In a rack's height lock, six plastic fingers close round a chromed 19.0 mm tube. A lining between fingers and tube has to provide the grip.

Heights are from the roots of the fingers:
- The pocket inside the fingers is 20.7 mm across at 0 and 21.0 mm at 13 mm, its open top.
- Two opposite windows at 0, 7.4 mm wide and 2.7 mm high, can retain the lining. A nut passes outside, so nothing may reach beyond 23.5 mm across.
- The tips close by up to 0.35 mm a side; the roots do not move.
- Tight, the fingers press with about 550 N in all, and the tube must not slip at 200 N. Plain plastic holds about 110 N.
- Loose, the tube must slide by hand without dragging the lining out.
- Indoors, sometimes damp. Yearly need: 400,000.

Friction decides the material. To hold 200 N with 550 N of pressure takes a coefficient of at least 0.36. EPDM rubber on chrome should give about 0.6, or 330 N, which a pull test has to confirm. It also stands damp.

The bore follows the way the fingers move. It is 18.7 mm only in a 3 mm band at the top, where the tips can press and release. Below that it opens to 19.4 mm at the roots, which cannot give, so a loose lock does not drag there.

The outside tapers with the pocket. Two lugs, 7 mm wide, 2.5 mm high and 22.3 mm across, snap into the windows and keep the ring in place as the tube slides. The ring is compression moulded with the parting at its wide end, and strips off the core along the tapered bore.

CAD program (CadQuery, mm):

```python
"""Grip ring. Rubber lining that the fingers press on the upper upright. It clears the tube at their stiff roots, so a loose nut frees it"""

import cadquery as cq

LEAST_DRAFT = 0.7
COLLAR_D = 26.5
GUIDE_D = 19.4
FINGER_Z = 24
FINGER_TOP = 37
GRIP_RING_D, GRIP_RING_BORE, GRIP_BAND = 20.7, 18.7, 3  # the bore is this narrow only in a band at the fingers' tips
LUG_D, LUG_W, LUG_H = 22.3, 7, 2.5  # two lugs of the ring snap into windows at the fingers' roots

height = FINGER_TOP - FINGER_Z

lugs = (
    cq.Workplane("XY")
    .circle(LUG_D / 2)
    .extrude(LUG_H)
    .intersect(cq.Workplane("XY").rect(COLLAR_D, LUG_W).extrude(LUG_H))
)

bore = (
    cq.Workplane("XZ")
    .polyline([
        (0, 0),
        (GUIDE_D / 2, 0),
        (GRIP_RING_BORE / 2, height - GRIP_BAND),
        (GRIP_RING_BORE / 2, height),
        (0, height),
    ])
    .close()
    .revolve(360, (0, 0, 0), (0, 1, 0))
)

ring = (
    cq.Workplane("XY")
    .circle(GRIP_RING_D / 2)
    .extrude(height, taper=-LEAST_DRAFT)
    .union(lugs)
    .cut(bore)
)

result = ring
```
